A robot's stand has four identical uprights, and this is one of them. It fills the 552 mm between a floor plate and a top plate, both of mild steel, and the stand is never taken apart again. The floor plate has an 8 mm hole under the middle of each upright. Two 6 mm webs meet the upright on neighbouring sides. The middle plane of each lies 16 mm off the upright's centre, and each needs a flat face to butt against.

The uprights stand 480 mm apart one way and 528 mm the other. The robot's pull of 7,800 N m and its weight put up to 13 kN on one of them as push, or 10 kN as pull, thousands of times a day. Coolant mist is always about. The yearly need is 6,000.

With 6,000 a year and a permanent joint, this should be stock that is sawn and welded. I choose S235 box section, 80 x 80 x 6 mm, cut square to 552 mm.

Strength isn't the issue: 13 kN on about 1,680 mm² is 8 MPa. From push to pull the load swings by 23 kN, which is 14 MPa in the wall and 18 MPa in the throat of a 6 mm fillet round the end. Such a weld stands swings of about 26 MPa for millions of turns. The size comes from the webs. With 12 mm outer corners, each side has a flat 56 mm wide, 28 mm either way from the middle. A web's far face lies 19 mm off the middle, so it lands on the flat with 9 mm left for the weld. The 6 mm wall matches the webs, so neither side of the joint is much heavier to heat.

One 6 mm hole through a single wall, 40 mm above the foot, vents the hollow while the ends are welded. Paint goes on after that. The vent stays open, and coolant that gets in can run out through the floor plate's hole.

CAD program (FreeCAD, mm):

```python
"""Leg."""

import FreeCAD as App
import Part
from FreeCAD import Vector

PEDESTAL_HEIGHT = 600
PLATE, FACED_PLATE, LEG, LEG_WALL, LEG_CORNER = 25, 23, 80, 6, 12  # the top plate is faced, tapped and reamed after welding
LEG_LENGTH = PEDESTAL_HEIGHT - PLATE - FACED_PLATE


def prism(size, radius, length):
    """A square bar centred on the z axis, with rounded upright edges."""
    bar = Part.makeBox(size, size, length, Vector(-size / 2, -size / 2, 0))
    return bar.makeFillet(radius, [e for e in bar.Edges if e.BoundBox.ZLength > length / 2])


leg = prism(LEG, LEG_CORNER, LEG_LENGTH)
leg = leg.cut(prism(LEG - 2 * LEG_WALL, LEG_CORNER - LEG_WALL, LEG_LENGTH))

vent = Part.makeCylinder(6 / 2, 2 * LEG_WALL + 1.5, Vector(-LEG / 2 - 1.5, 0, 40), Vector(1, 0, 0))  # vent
leg = leg.cut(vent)

result = leg
Part.show(result)
```
